A glove's thumb sleeve has to join the palm to a separate end band that holds a vibration motor against the thumb.

Datum: middle of the controller's underside, x to the thumb, y to the wrist, z up. The palm's oval thumb opening, taken from our size 9 hand form, lies on the plane through (33, 10, -37) with normal (7, 2, -7). An allowance stands 3 mm up inside it for sewing. The end band has a 28 mm bore and is 1 mm thick. It starts at (46.5, -17.4, -54.1), square to the direction (4, -7, -5).

The motor's wire pair, 2.3 mm wide, must come in from outside on the nail side, 11.5 mm behind the band. The thumb bends and sweats in it. Inside, a fabric cover lies over the motor and the pair's solder joints. Its side flaps are sewn to band and sleeve, and its rear flap to the sleeve behind the slit. Between slit and motor the pair is tied to the sleeve. Quantity: 20 a year.

An oval at one end and a circle at the other could be joined by many surfaces. I choose a cone built of straight lines, because a flat blank takes that shape without stretching. The sleeve can then be cut by laser and curled, with no forming tool.

Stretch fabric 1 mm thick follows the thumb and matches the band, so the two edges meet flush. The long edges meet butt to butt under a flat seam. An overlapped seam would leave a ridge along the thumb. I put the seam opposite the nail, which keeps it away from the wire.

The wire entry is a slit of 6 x 3.2 mm along the thumb, so the 2.3 mm pair passes freely. At the root the sleeve slips over the palm's allowance and is sewn through it.

The part in CadQuery (millimetres):

```python
"""Thumb stall."""

import functools
import math
import cadquery as cq

HAND = [
    (-108, -58, 69, 6, (-47, -41, -68), (-14, -26, -51), (16, -25, -50), (53, -27, -50)),
    (-90, -56, 62, 6, (-45, -33, -60), (-16, -19, -46), (13, -18, -44), (47, -20, -45)),
    (-74, -54, 57, 6, (-43, -26, -53), (-18, -13, -42), (11, -11, -40), (42, -14, -41)),
    (-58, -52, 51, 5, (-42, -20, -47), (-20, -8, -38), (9, -6, -36), (36, -9, -37)),
    (-42, -50, 47, 2, (-38, -15, -41), (-19, -5, -33), (6, -3, -32), (31, -5, -34)),
    (-22, -49, 44, 0, (-35, -6, -39), (-19, -4, -36), (3, -4, -36), (26, -4, -38)),
    (0, -50, 45, 0, (-35, -6, -41), (-19, -4, -43), (1, -4, -46), (24, -4, -53)),
    (22, -47, 41, 0, (-32, -7, -43), (-19, -4, -45), (0, -4, -48), (20, -4, -52)),
    (42, -42, 29, 0, (-26, -5, -41), (-15, -1, -45), (-4, 0, -46), (12, -3, -43)),
    (54, -42, 24, 0, (-28, -2, -38), (-17, 2, -42), (-7, 3, -43), (8, 0, -40)),
    (70, -46, 20, 0, (-32, 1, -35), (-21, 5, -39), (-11, 6, -40), (4, 3, -37)),
    (86, -50, 16, 0, (-36, 4, -32), (-25, 8, -36), (-15, 9, -37), (0, 6, -34)),
]
FULLNESS = 2.4  # of the hand's edges; 2 is an ellipse
PALM_GROOVE = 0.8  # of the groove on the back
HAND_SECTIONS = 25
THUMB_ROOT = cq.Plane(origin=(33, 10, -37), normal=(7, 2, -7))  # the thumb's seam
THUMB_ROOT_SPAN = 84
THUMB_MOUTH = cq.Plane(origin=(52, -27, -61), xDir=(5, 0, 4), normal=(4, -7, -5))  # its x points to the nail
THUMB_BORE, THUMB_CUFF = 28, 13
THUMB_JOINT = cq.Workplane(THUMB_MOUTH).workplane(offset=-THUMB_CUFF).plane  # between the thumb's cone and its cuff
THUMB_STEP, THUMB_BUTT = 5, 1  # degrees between the cone's lines, and between the two edges that its seam joins
SIDE_SEAM = cq.Plane(origin=(0, 0, -23), xDir=(10, 0, 1), normal=(-1, -1, 10))  # between back and palm
LAP, LAP_FADE = 4, 6  # the palm's seam allowance under the back, and the way over which it dips there
THUMB_SINK = 0.3
CLOTH = 1  # back, palm and thumb stall
LYCRA = 0.5  # gussets and motor covers
MOTOR_H = 3.4
SLIT_X = 15.5
THUMB_MOTOR_BACK = 9  # from the mouth, on the nail's side
COVER_BACK = 10
COVER_FLAT = 9.8
COVER_BEND = 0.5
COVER_FLAP = 3
COVER_RISE, COVER_SIDE, COVER_FALL = 80, 1.8, 108
TAIL_W, TAIL_RISE, TAIL_RAMP, TAIL_FLAP = 8, 30, 7.6, 4  # the motor cover's ramp, which leads the thumb over slit, solder joints and motor
SLIT_L, SLIT_W = 6, 3.2


def through(xs, ys, x):
    """The value at x of a curve through the points that never overshoots them, and runs on straight at its ends."""
    rates = [(b - a) / (q - p) for p, q, a, b in zip(xs, xs[1:], ys, ys[1:])]
    slopes = [rates[0], *(2 * p * q / (p + q) if p * q > 0 else 0 for p, q in zip(rates, rates[1:])), rates[-1]]
    if not xs[0] < x < xs[-1]:
        end = 0 if x <= xs[0] else -1
        return ys[end] + slopes[end] * (x - xs[end])
    k = max(i for i, p in enumerate(xs) if p <= x)
    step = xs[k + 1] - xs[k]
    t = (x - xs[k]) / step
    return (1 + 2 * t) * (1 - t) ** 2 * ys[k] + t * (1 - t) ** 2 * step * slopes[k] + t * t * (3 - 2 * t) * ys[k + 1] + t * t * (t - 1) * step * slopes[k + 1]


@functools.cache
def hand_row(y):
    columns = zip(*[(*row[1:4], *row[4], *row[5], *row[6], *row[7]) for row in HAND])
    left, right, groove, *digits = (through([row[0] for row in HAND], column, y) for column in columns)
    return left, right, groove, digits[0::3], digits[1::3], digits[2::3]


def skin(x, y, side=1):
    """The point of the hand's back (side 1) or palm (side -1) at x, y."""
    left, right, groove, xs, backs, palms = hand_row(y)
    back, palm = through(xs, backs, x), through(xs, palms, x)
    out = min(max((xs[0] - x) / (xs[0] - left), (x - xs[-1]) / (right - xs[-1]), 0), 1)
    dip = sum(math.sin(math.pi * (x - a) / (b - a)) ** 2 for a, b in zip(xs, xs[1:]) if a < x < b)
    half = (back - palm) / 2 * (1 - out**FULLNESS) ** (1 / FULLNESS) - groove * dip * (0.4 + 0.6 * dip) * (1 if side > 0 else PALM_GROOVE)
    return cq.Vector(x, y, (back + palm) / 2 + side * half)


def ease(t):
    t = min(max(t, 0), 1)
    return t * t * (3 - 2 * t)


def dip(point):
    """The palm's allowance dips under the back."""
    return -CLOTH * ease(1 - (abs(SIDE_SEAM.toLocalCoords(point).z - LAP / 2) - LAP / 2) / LAP_FADE)


def hand_ring(y):
    """Points round the hand, from the middle of the palm."""
    left, right, _, xs, _, _ = hand_row(y)
    edge = [(1 + math.tan(math.radians(turn)) ** FULLNESS) ** (-1 / FULLNESS) for turn in range(0, 90, 15)]
    across = [xs[0] + (left - xs[0]) * e for e in edge]
    across += [a + (b - a) * k / 8 for a, b in zip(xs, xs[1:]) for k in range(8)]
    across += [xs[-1] + (right - xs[-1]) * e for e in (0, *edge[::-1])]
    middle = len(across) // 2
    return [skin(x, y, -1) for x in across[middle:0:-1]] + [skin(x, y) for x in across] + [skin(x, y, -1) for x in across[-2:middle:-1]]


def ring_axis(ring):
    quarter = len(ring) // 4
    return (ring[2 * quarter] - ring[0]).cross(ring[3 * quarter] - ring[quarter]).normalized()


def lofted(rings, level, swell):
    """The solid through flat rings of points, each grown in its plane so that the skin moves out by level and swell."""
    wires = []
    for i, ring in enumerate(rings):
        before, after, axis = rings[max(i - 1, 0)], rings[min(i + 1, len(rings) - 1)], ring_axis(ring)
        points = []
        for j, point in enumerate(ring):
            normal = (ring[(j + 1) % len(ring)] - ring[j - 1]).cross(after[j] - before[j]).normalized()
            normal = normal - axis * normal.dot(axis)
            points.append(point + normal * ((level + swell(point)) / normal.dot(normal)))
        wires.append(cq.Wire.assembleEdges([cq.Edge.makeSpline(points, periodic=True, parameters=list(range(len(ring) + 1)))]))
    return cq.Solid.makeLoft(wires)


def hand(level, swell):
    """The hand, grown by level."""
    front, rear = HAND[0][0], HAND[-1][0]
    return lofted([hand_ring(front + (rear - front) * k / (HAND_SECTIONS - 1)) for k in range(HAND_SECTIONS)], level, swell)


@functools.cache
def thumb_opening():
    """Points round the palm's opening for the thumb."""
    root = cq.Face.makePlane(THUMB_ROOT_SPAN, THUMB_ROOT_SPAN, THUMB_ROOT.origin, THUMB_ROOT.zDir)
    edge = hand(CLOTH - THUMB_SINK, dip).intersect(root).clean().Faces()[0].outerWire()
    oval = cq.Edge.makeSpline([edge.positionAt(k / 20).projectToPlane(THUMB_ROOT) for k in range(20)], periodic=True)
    return oval.positions([k / 1440 for k in range(1440)])


@functools.cache
def thumb_line(turn):
    """The thumb is a cone, which a flat blank takes without stretch. One of its straight lines, so many degrees from the seam: a frame at the root, with x toward the cuff and y outward, and the length."""
    axis = THUMB_MOUTH.zDir
    angle = math.radians(turn)
    out = (THUMB_MOUTH.xDir * math.cos(angle) + THUMB_MOUTH.yDir * math.sin(angle)) * -1
    cuff = THUMB_JOINT.origin + out * (THUMB_BORE / 2)
    root = max(thumb_opening(), key=lambda point: (point - cuff).dot(out) / (cuff - point).dot(axis))
    along = (cuff - root).normalized()
    return cq.Plane(origin=root, xDir=along, normal=along.cross(axis.cross(out).cross(along))), (cuff - root).Length


def thumb_point(turn, plane):
    """Where a line of the cone meets a plane."""
    frame, _ = thumb_line(turn)
    return frame.origin + frame.xDir * ((plane.origin - frame.origin).dot(plane.zDir) / frame.xDir.dot(plane.zDir))


def thumb_span(turn):
    """Where the cloth begins and ends along a line of the cone; its edges are square, and pass neither palm nor cuff."""
    frame, length = thumb_line(turn)
    start, end = (-CLOTH * frame.yDir.dot(plane.zDir) / frame.xDir.dot(plane.zDir) for plane in (THUMB_ROOT, THUMB_JOINT))
    return max(start, 0), length + min(end, 0)


def thumb_band(under, top):
    """A strip round the cone, between two levels, from one side of its seam to the other."""
    sections = []
    for turn in (THUMB_BUTT / 2, *range(THUMB_STEP, 360, THUMB_STEP), 360 - THUMB_BUTT / 2):
        start, end = thumb_span(turn)
        middle = cq.Location(((start + end) / 2, (under + top) / 2, 0))
        section = cq.Face.makePlane(top - under, end - start).moved(cq.Location(thumb_line(turn)[0]) * middle)
        sections.append(section.outerWire())
    return cq.Solid.makeLoft(sections)


COVER_WING = (COVER_FLAT / 2, COVER_RISE, COVER_SIDE, COVER_FALL, COVER_FLAP)
COVER_TAIL = (COVER_BACK + 1, TAIL_RISE, TAIL_RAMP, TAIL_RISE, TAIL_FLAP)


def flap_middle(level, rise, side, fall, flap):
    """On the face that is sewn to the roof. The cover's cloth runs flat under the motor, up to the roof, and out into a flap."""
    bend = COVER_BEND + LYCRA / 2
    wall, out = math.radians(-rise), math.radians(fall - rise)
    x = level - 2 * bend * math.sin(wall) + side * math.cos(wall)
    y = MOTOR_H + LYCRA / 2 - bend + 2 * bend * math.cos(wall) + side * math.sin(wall)
    return cq.Vector(
        x + (bend + LYCRA / 2) * math.sin(out) + flap / 2 * math.cos(out),
        y - (bend + LYCRA / 2) * math.cos(out) + flap / 2 * math.sin(out),
        0,
    )


def motor_seat():
    """Where a motor lies when the three flaps of its cover lie on the stall's roof: z points toward the finger, x toward the wrist."""

    def roof(along, across):
        turn = 180 - math.degrees(math.asin(2 * across / THUMB_BORE))
        behind = THUMB_MOTOR_BACK + along - THUMB_CUFF
        plane = cq.Workplane(THUMB_JOINT).workplane(offset=-max(behind, 0)).plane
        return thumb_point(turn, plane) - THUMB_MOUTH.zDir * min(behind, 0)

    wing, tail = flap_middle(*COVER_WING), flap_middle(*COVER_TAIL)
    left, right = roof(0, -wing.x), roof(0, wing.x)
    across = (right - left).normalized()
    back = (roof(tail.x, -TAIL_W / 2) + roof(tail.x, TAIL_W / 2) - left - right) * 0.5
    back = back - across * back.dot(across)
    pitch = math.atan2(wing.y - tail.y, tail.x)
    back = back * math.cos(pitch) + back.cross(across) * math.sin(pitch)
    normal = back.cross(across).normalized()
    return cq.Plane(origin=(left + right) * 0.5 - normal * wing.y, xDir=back, normal=normal)


slit = cq.Workplane(motor_seat()).center(SLIT_X, 0).slot2D(SLIT_L, SLIT_W).extrude(-SLIT_X)
stall = cq.Workplane(obj=thumb_band(0, CLOTH)).cut(slit)

result = stall
```
